In a sprayer's fan unit, air leaves sideways through a gap just ahead of the fan's drum, and this part forms the gap's rear wall and ties the unit together. All sizes are from the fan's axis. The drum, 590 mm inside with a 2 mm wall, is welded to its rear face. On its front face stand thirteen radial vanes, 3 mm thick and reaching out to 323 mm, every 20 degrees over the upper 240, and a rolled strip of 300 mm inside radius that closes the rest. Two upright foot plates meet the rear face 240 mm either side, from 269 to 287 mm below the axis. They stand on two arms of a rail, which begin 82 mm behind that face and reach in to 225 mm either side of the axis; each foot may carry 180 N. Rain and spray wet it constantly; 200 a year.

Everything that meets this part is welded to a flat face, so it is a flat plate: 3 mm S235, laser cut in one piece.

The opening is 590 mm, the same as the drum, so air passes without a step. The outside radius is 325 mm, which leaves a 30 mm ring; the vanes stand on it with 2 mm left outside their ends for the weld.

A plain ring would end 219 mm below the axis at the feet, 50 mm above them. So the lower part runs on as a skirt, tapering to 510 mm wide at 285 mm below the axis. That reaches both feet and ends 2 mm above the level of the arms they stand on. Between the feet the ring itself hangs to 325 mm, 38 mm below that level, but there it keeps within 153 mm of the middle and so clears the arms. The skirt also carries its share of each foot's 180 N up into the ring in the plane of the sheet, where 3 mm is ample.

Both edges are broken by 0.3 mm, since hands meet them, and the plate is powder coated with the fan housing.

The part in build123d (millimetres):

```python
"""Outlet flange. It is drawn lying flat, with the origin on the fan's axis: y points up and z to the rear."""

from build123d import *

EDGE = 0.3  # cut edges of the large outer sheets and tubes are broken by this much; edge=0 gives such a piece as it leaves the laser
DECK_Z = 353
FAN = (0, 565)
FLANGE_T = 3
DRUM_R = 295
FAN_PLATE_R = 325
FAN_FOOT_Y = 240
RAIL_Z = 292


def both_sides(half):
    """An outline that is the same left and right."""
    return half + [(-y, z) for y, z in reversed(half)]


def break_edges(edges, edge):
    if edge:
        chamfer(edges, edge)


def fan_plate_outline():
    with BuildSketch() as outline:
        Circle(FAN_PLATE_R)
        Polygon(*both_sides([(FAN_PLATE_R - 1, -20), (FAN_PLATE_R - 1, DECK_Z - FAN[1]), (FAN_FOOT_Y + 15, RAIL_Z - 12 - FAN[1])])[::-1], align=None)
    return outline.sketch


edge = EDGE

with BuildPart() as flange:
    with BuildSketch():
        add(fan_plate_outline())
        Circle(DRUM_R, mode=Mode.SUBTRACT)
    extrude(amount=FLANGE_T)
    break_edges(flange.faces().filter_by(Axis.Z).edges(), edge)

result = flange.part
```
